This spring holds a toy's folding rotor axle at either end of a 90° turn. It lies under a greased cam 4.8 mm wide and must push up with about 7 N at each stop and 15 N on the crest, some 1.5 mm lower. Measured from the axle, it rests on two round ridges, 12.3 mm aft and 16.9 mm fore, their tops 5.5 mm below the axis. End lips stand 13.7 mm aft and 18.3 mm fore. The bearings leave 9.0 mm of width. In the middle it must pass two posts 1.9 mm wide, 5.3 to 8.2 mm fore and aft, a 5.4 mm tower 12.2 mm aft and a 3.2 mm post 17 mm fore. At a stop its contact sits 3.8 mm below the axis. Water gets in. Yearly need: 100,000.

Wet service and high stress in little room point to hard stainless strip, blanked and formed in a press. The leaf is 8.4 mm wide, 31.6 mm long and 0.3 mm thick. Its ends lie loose on the ridges, with 0.2 mm to each lip, so they can tilt and slide as it bends.

Both arms are forked to pass the posts and the tower. The slot opens from 2.4 to 5.9 mm toward the tips, where the bending moment falls, and this evens out the stress.

On the crest the fore seat carries 15 x 12.3 / 29.2 = 6.3 N. At the fork's root, 12 mm away, that is 76 N mm on a section 6.0 x 0.3 mm, or about 840 MPa before the corner's effect, much the same as at the hump. The 0.8 mm corner radii limit that effect, but the life still needs a test.

The hump has a 1.2 mm inner radius and flanks at 55° to the arms, and rises to meet the cam.

The program shows the leaf free, as the press forms it. Formed with level arms, it would not push at all at the stops, and with only about 8 N on the cam's crest. So the top of the hump is bent 10° further, and each arm slopes down from it by 5° until the load at a stop brings it level. This raises the free hump by 0.175 x 12.3 x 16.9 / 29.2 = 1.25 mm. With its wide middle and narrow prongs, the leaf is about as stiff as a plain steel strip 6.0 mm wide: 3 x 190,000 x (6.0 x 0.3³ / 12) x 29.2 / (12.3² x 16.9²) = 5.2 N/mm. That gives 5.2 x 1.25 = 6.5 N at a stop and 5.2 x (1.25 + 1.5) = about 14 N on the crest.

CAD program (FreeCAD, mm):

```python
"""Detent leaf, free, as the press forms it. At a stop the load brings its arms level, and z = 0 is then on its seats."""

import math
import FreeCAD as App
import Part
from FreeCAD import Vector

LEAF_W = 8.4
LEAF_T = 0.3
LEAF_CORNER = 0.3
LEAF_ARMS = {-1: (13.5, 9), 1: (18.1, 12.5)}  # aft and fore of the axle: length, and where the fork reaches its full width
FORK_ROOT, FORK_R, FORK_W = 4.9, 0.8, (2.4, 5.9)  # the forks pass the posts and the tower, and even out the stress
HUMP_R, HUMP_ANGLE, HUMP_FLANK = 1.2, 55, 0.35
LEAF_FREE = 10  # the hump's top is bent so much further than level arms need, so that the leaf pushes at the stops


def both_halves(points):
    """A right-hand run of points, followed by its mirror image."""
    return [*points, *((-x, v) for x, v in reversed(points) if x)]


def turned(v, angle):
    """A vector turned about the x axis, from y towards z."""
    return App.Rotation(Vector(1, 0, 0), angle).multVec(v)


def hump_line(side):
    """The fore half of the line that runs side above the leaf's middle line: crest, flank's start and end, middle of the lower bend, foot."""
    r, slope = HUMP_R + LEAF_T / 2, math.radians(HUMP_ANGLE)
    bend = Vector(0, r * math.sin(slope), -r * (1 - math.cos(slope)))
    flank = turned(Vector(0, HUMP_FLANK, 0), -HUMP_ANGLE)
    crest = Vector(0, 0, LEAF_T / 2 - (bend * 2 + flank).z)
    centre = crest - Vector(0, 0, r)
    foot = crest + bend * 2 + flank
    bend_middle = foot + Vector(0, 0, r) + turned(Vector(0, 0, -r), -HUMP_ANGLE / 2)
    # each point with the slope of the line there
    level = [(crest + bend, HUMP_ANGLE), (crest + bend + flank, HUMP_ANGLE), (bend_middle, HUMP_ANGLE / 2), (foot, 0)]
    up = Vector(0, 0, side)
    return [crest + up, *(centre + turned(p + turned(up, -a) - centre, -LEAF_FREE / 2) for p, a in level)]


def leaf_line(side):
    """The whole line that runs side above the leaf's middle line, from the aft tip to the fore tip."""
    crest, *fore = hump_line(side)
    aft = [Vector(0, -p.y, p.z) for p in fore]
    for way, half in ((-1, aft), (1, fore)):
        half.append(half[-1] + turned(Vector(0, way * LEAF_ARMS[way][0], 0), -way * LEAF_FREE / 2))
    return [*reversed(aft), crest, *fore]


def leaf_plan(way):
    """The corners of an arm's right prong, as x, y and radius: from the fork's root out and round its tip."""
    length, full = LEAF_ARMS[way]
    narrow, wide = (w / 2 for w in FORK_W)
    way *= math.cos(math.radians(LEAF_FREE / 2))  # from above, the sloping arms look so much shorter
    return [(narrow, way * FORK_ROOT, FORK_R), (wide, way * full, FORK_R), (wide, way * length, LEAF_CORNER), (LEAF_W / 2, way * length, LEAF_CORNER)]


upper = leaf_line(LEAF_T / 2)
lower = leaf_line(-LEAF_T / 2)[::-1]
outline = []
for p, following in ((upper, lower), (lower, upper)):
    outline += [
        Part.LineSegment(p[0], p[1]),
        Part.Arc(p[1], p[2], p[3]),
        Part.LineSegment(p[3], p[4]),
        Part.Arc(p[4], p[5], p[6]),  # over the crest
        Part.LineSegment(p[6], p[7]),
        Part.Arc(p[7], p[8], p[9]),
        Part.LineSegment(p[9], p[10]),
        Part.LineSegment(p[10], following[0]),
    ]
profile = Part.Face(Part.Wire([curve.toShape() for curve in outline]))
leaf = profile.translated(Vector(-LEAF_W, 0, 0)).extrude(Vector(2 * LEAF_W, 0, 0))

right = [*leaf_plan(1), *reversed(leaf_plan(-1))]
height = hump_line(0)[0].z + 1
corners = [Vector(x, y, -height) for x, y in both_halves([(x, y) for x, y, _ in right])]
plan = Part.Face(Part.makePolygon([*corners, corners[0]])).extrude(Vector(0, 0, 2 * height))
for x, y, r in right:
    plan = plan.makeFillet(r, [e for e in plan.Edges if math.dist((abs(e.CenterOfMass.x), e.CenterOfMass.y), (x, y)) < 0.01])

result = leaf.common(plan)
Part.show(result)
```
